Over live server racks, a dropped bolt is a fault. This M6 bolt clamps an earth strap on top of a power track and has to stay in its hole when slackened.

Going down from the underside of its head, with no strap fitted: a conical washer 1.5 mm thick, a 2 mm copper pad, then 6 mm of thread in cast aluminium, ending at 9.5. Below that is a free bore, 11 mm across, with a closed floor at 15.5. A standard E-clip, DIN 6799 size 4 (0.7 thick, 9 across, for a 4 mm groove), is pushed on from the side before the casting is fitted. It may stop against the casting at 9.5, but only after the bolt has risen 3.5, to let a 3 mm strap slide under. Tightened to 7 N m with a normal 10 mm spanner. Indoors; 80,000 a year.

No stock bolt has a clip groove at its tip, so this one is made: cold headed in 23MnB4, trimmed to a 10 mm hexagon 4 high, thread rolled, grooved, hardened to class 8.8 and zinc plated. The groove is turned, being too deep to roll.

The shank is 15 long, 0.5 off the floor of the bore. The groove is 0.75 wide and 4 across, with 1.2 of tip beyond it. The clip's top then lies 13.1 below the head, so the bolt rises 13.1 − 9.5 = 3.6 before it stops, and all 6 mm of thread stays engaged with the strap in place.

7 N m pulls about 5.8 kN, or 290 MPa on the thread's 20.1 mm², against a yield of 640. The groove lies beyond the loaded thread and carries none of it.

The part in CadQuery (millimetres):

```python
"""Bonding bolt. Captive: it backs off 3.6, until the clip in its groove meets the casting. Its head is that of ISO 4017 M6, and is tightened to 7 N m."""

import cadquery as cq

BOLT_D = 6
BOLT_AF = 10
BOLT_HEAD = 4
HEAD_D, HEAD_FACE, HEAD_BEVEL = 11.6, 9.5, 0.5  # a bolt's head before it is trimmed, its top face, and the bevel between
CAPTIVE_L, CAPTIVE_TIP = 15, 1.2  # a bonding bolt's shank, and its end beyond the clip
CLIP_BORE = 4
CLIP_GROOVE = 0.75
CLIP_Z = CAPTIVE_TIP - CAPTIVE_L


def head_profile():
    return [(HEAD_D / 2, 0), (HEAD_D / 2, BOLT_HEAD - HEAD_BEVEL), (HEAD_FACE / 2, BOLT_HEAD), (0, BOLT_HEAD)]


def hex_bolt(length):
    hexagon = (
        cq.Workplane("XY")
        .polygon(6, BOLT_AF, circumscribed=True)
        .extrude(BOLT_HEAD)
        .rotate((0, 0, 0), (0, 0, 1), 30)
    )
    shank = cq.Workplane("XY").circle(BOLT_D / 2).extrude(-length)
    return (
        cq.Workplane("XZ")
        .polyline([(0, 0), *head_profile()])
        .close()
        .revolve(360, (0, 0, 0), (0, 1, 0))
        .intersect(hexagon)
        .union(shank)
    )


groove = (
    cq.Workplane("XY")
    .workplane(offset=CLIP_Z)
    .circle(BOLT_D)
    .circle(CLIP_BORE / 2)
    .extrude(CLIP_GROOVE)
)

result = hex_bolt(CAPTIVE_L).cut(groove)
```
